This is the nut half of a T-handle that tightens a tube collar by hand. Measure from its pressure face, which turns on a 15 mm washer.

It screws on an M8 steel bolt. The bolt's tip reaches between 12.9 and 19.9 mm past the face in use. Just behind the tip, the thread is pinched to an oval 8.7 mm across, which must turn freely inside but stop the hub from coming off. That pinch is made from the side with the hub already in place, 1.5 to 2.75 mm behind the tip. The bolt's thread is long enough to run the tip in to 25 mm past the face for this. A handle bar then goes in crosswise: 8.5 mm in diameter, with a knurled middle 8.7 mm across and 11 mm long that has to bite.

The hand gives 5 N·m, and the bolt pulls up to 4.2 kN. The far end should be closed and smooth to the palm. Sweat and damp; 20,000 a year.

The oval tip needs a chamber wider than the thread in front of it, behind a closed end. No straight core can leave that, so the hub is turned from 11SMnPb30 free-cutting steel, then chromed.

It is 14.5 mm in diameter, to bear on nearly the whole washer, and 32 mm long. The M8 thread fills the first 10 mm. Behind it a 9.2 mm chamber runs to 23.5 mm and clears the 8.7 mm oval.

The cross hole sits at 25 mm and is reamed to 8.6 mm: the bar's end slips through and its 8.7 mm knurl bites. The hole's near edge is 20.7 mm from the face, 0.8 mm beyond the bolt's furthest reach. It breaks into the chamber, so the pinching tool can get at the tip before the bar closes the way. For this the bolt is run in beyond its reach in use, until its tip is 25 mm from the face: the pinch then falls between 22.25 and 23.5 mm, where the hole opens into the chamber and the oval has room to spread. The bolt is then backed out to its working reach, and the bar goes in. The outer end is rounded to 2 mm for the palm.

The model, in OpenSCAD:

```openscad
// Handle hub.

$fn = 96;

BOLT_D = 8;
TAP_DRILL = 6.8;
STAKE_ROOM = 9.2;  // the bore in which the staked tip runs behind a nut's thread
HUB_D = 14.5;
HUB_L = 32;
HUB_END_R = 2;
CHAMFER = 0.5;
BAR_AT = 25;
BAR_HOLE = 8.6;
// the bolt is staked through the cross hole before the bar goes in
HUB_THREAD = 10;
HUB_ROOM = 23.5;
HUB_DRILLED = 25;

eps = 0.01;

module hub_body() {
    r = HUB_D / 2;
    rotate_extrude()
        polygon([
            [0, 0],
            [r - CHAMFER, 0],
            [r, CHAMFER],
            for (a = [0 : 360 / $fn : 90])
                [r - HUB_END_R + HUB_END_R * cos(a),
                 HUB_L - HUB_END_R + HUB_END_R * sin(a)],
            [0, HUB_L]
        ]);
}

module bolt_hole() {
    csk_r = BOLT_D / 2 + CHAMFER;
    translate([0, 0, -eps]) {
        cylinder(h = HUB_DRILLED + eps, d = TAP_DRILL);
        cylinder(h = HUB_THREAD + 2 * eps, d = BOLT_D);
        cylinder(h = csk_r + eps, r1 = csk_r + eps, r2 = 0);
    }
}

module room() {
    translate([0, 0, HUB_THREAD])
        cylinder(h = HUB_ROOM - HUB_THREAD, d = STAKE_ROOM);
}

module bar_hole() {
    translate([0, 0, BAR_AT])
        rotate([0, 90, 0])
            cylinder(h = 2 * HUB_D, d = BAR_HOLE, center = true);
}

difference() {
    hub_body();
    bolt_hole();
    room();
    bar_hole();
}
```
